- Closes one side of a wafer dryer's cabinet. Same part left and right.
- Datum: front face of the cabinet's foot, at floor level; (rearward, up) in mm.
- It fills the side from 100 up to the roof's underside at 1,946.7, and back to 900. In front it ends at the panels' backs: upright at 12 up to 564, then leaning back to 210 at 1,687, then upright.
- M6 threads in the steel frame: 71, 456 and 841 rearward at heights 127 and 536; 190, 508 and 826 at 1,109; 285, 555 and 825 at 1,710 and 1,932.
- Floor anchors 40 wide stand at 106 and 806 and reach 150 up. Levelling shifts the cabinet by up to 6 either way.
- The dryers warm the cabinet from inside; splashes of water.
- It carries only itself.
- 120 a year.

The skin is a large cover with no load but its own, on a steel frame that grows less than plastic does. It is routed in one piece from 6 mm polypropylene sheet, 888 x 1,844 mm, which needs no paint and weighs about 8 kg (1.47 m² x 6 mm x 0.9 g/cm³). Over fifteen screws that is 5 N each.

Polypropylene grows about 0.15 mm per metre and kelvin. Between the lowest and highest screws, 1.8 m apart, that makes 0.27 mm per kelvin. The holes are therefore 10 mm for M6 screws, which gives 2 mm of play each way. The screws allow some 15 K, but from about 7 K on a sheet that touched the roof would push up its edge. The top edge therefore ends 2.4 mm below the roof, at 1,944.3, as the screws let the sheet rise by 2 mm. The frame's top rail lies behind this gap. Washers 18 mm wide cover the holes.

Two notches, 44.8 mm wide, clear the floor anchors by 2.4 mm on each side. They reach 158.4 mm above the floor. Notches of 156 mm would cover the 6 mm of levelling but leave no gap at its end. The sheet can sink 2 mm on its screws, and would then stand on the anchors.

The holes are plain, without countersinks, so the sheet has no front or back and fits both sides.

The model, in build123d:

```python
"""Side skin."""

import math
from build123d import *

DEPTH = 900
TILT = 10
SKIRT_Z = 100
KNEE_Z = 565
CHAMBER_PANEL = 570
CONTROL_PANEL = 265
PANEL_T = 12
SKIN_T = 6
SKIN_HOLE = 10
SEAM = 2.4  # the sheet can shift 2 mm on its screws
SIN, COS = math.sin(math.radians(TILT)), math.cos(math.radians(TILT))
MITRE = math.tan(math.radians(TILT / 2))
BROW_Y = 2 * CHAMBER_PANEL * SIN
BROW_Z = KNEE_Z + 2 * CHAMBER_PANEL * COS
HEIGHT = BROW_Z + CONTROL_PANEL
HEAD_UP = (314, 896)  # door centres, measured up the slope
TUBE = 30
POST_Y = PANEL_T + TUBE / 2
REAR_Y = DEPTH - TUBE / 2
CASTER_H, CASTER_PLATE_T = 104, 8
FRAME_Z = CASTER_H + CASTER_PLATE_T
FRAME_TOP = HEIGHT - SKIN_T
LONG_RAIL_Y, SHORT_RAIL_Y = (REAR_Y + POST_Y) / 2, (REAR_Y + POST_Y + BROW_Y) / 2
LONG_RAIL_SIDE = (-385, 0, 385)
SHORT_RAIL_SIDE = (-270, 0, 270)
MID_RAIL_SIDE = (190, 508, 826)
TRACK_Z = -320  # running face, from the door centre
TRACK_T = 3
SHELF_Z = [KNEE_Z + up * COS + TRACK_Z - TRACK_T - TUBE / 2 for up in HEAD_UP]
BOTTOM_RAIL_Z, BAY_RAIL_Z, TOP_RAIL_Z = FRAME_Z + TUBE / 2, 1710, FRAME_TOP - TUBE / 2
ANCHOR_W = 40
ANCHOR_ALONG = (-350, 350)  # from the middle of the rail
ANCHOR_H = 150
ANCHOR_LEVELLING = 6


def outline(points, radius=0, plane=Plane.XY):
    with BuildSketch(plane) as sketch:
        area = sum(a[0] * b[1] - b[0] * a[1] for a, b in zip(points, points[1:] + points[:1]))
        Polygon(*(points if area > 0 else points[::-1]), align=None)
        if radius:
            fillet(sketch.vertices(), radius)
    return sketch.sketch


def corners(x0, x1, y0, y1):
    return [(x0, y0), (x1, y0), (x1, y1), (x0, y1)]


def centred(width, height, x=0, y=0):
    return corners(x - width / 2, x + width / 2, y - height / 2, y + height / 2)


def discs(spots, diameter, plane=Plane.XY):
    with BuildSketch(plane) as sketch:
        with Locations(*spots):
            Circle(diameter / 2)
    return sketch.sketch


def drill(spots, diameter, depth, plane=Plane.XY):
    extrude(discs(spots, diameter, plane), -depth, mode=Mode.SUBTRACT)


SKIN_SCREWS = ([(LONG_RAIL_Y + y, z) for z in (BOTTOM_RAIL_Z, SHELF_Z[0]) for y in LONG_RAIL_SIDE]
               + [(y, SHELF_Z[1]) for y in MID_RAIL_SIDE]
               + [(SHORT_RAIL_Y + y, z) for z in (BAY_RAIL_Z, TOP_RAIL_Z) for y in SHORT_RAIL_SIDE])

with BuildPart() as skin:
    extrude(outline([(PANEL_T, SKIRT_Z), (DEPTH, SKIRT_Z), (DEPTH, FRAME_TOP - SEAM), (BROW_Y + PANEL_T, FRAME_TOP - SEAM),
                     (BROW_Y + PANEL_T, BROW_Z - PANEL_T * MITRE), (PANEL_T, KNEE_Z - PANEL_T * MITRE)]), -SKIN_T)
    drill(SKIN_SCREWS, SKIN_HOLE, SKIN_T)
    for y in ANCHOR_ALONG:
        extrude(outline(centred(ANCHOR_W + 2 * SEAM, 2 * (ANCHOR_H + ANCHOR_LEVELLING + SEAM), LONG_RAIL_Y + y), 4), -SKIN_T, mode=Mode.SUBTRACT)

result = skin.part
```
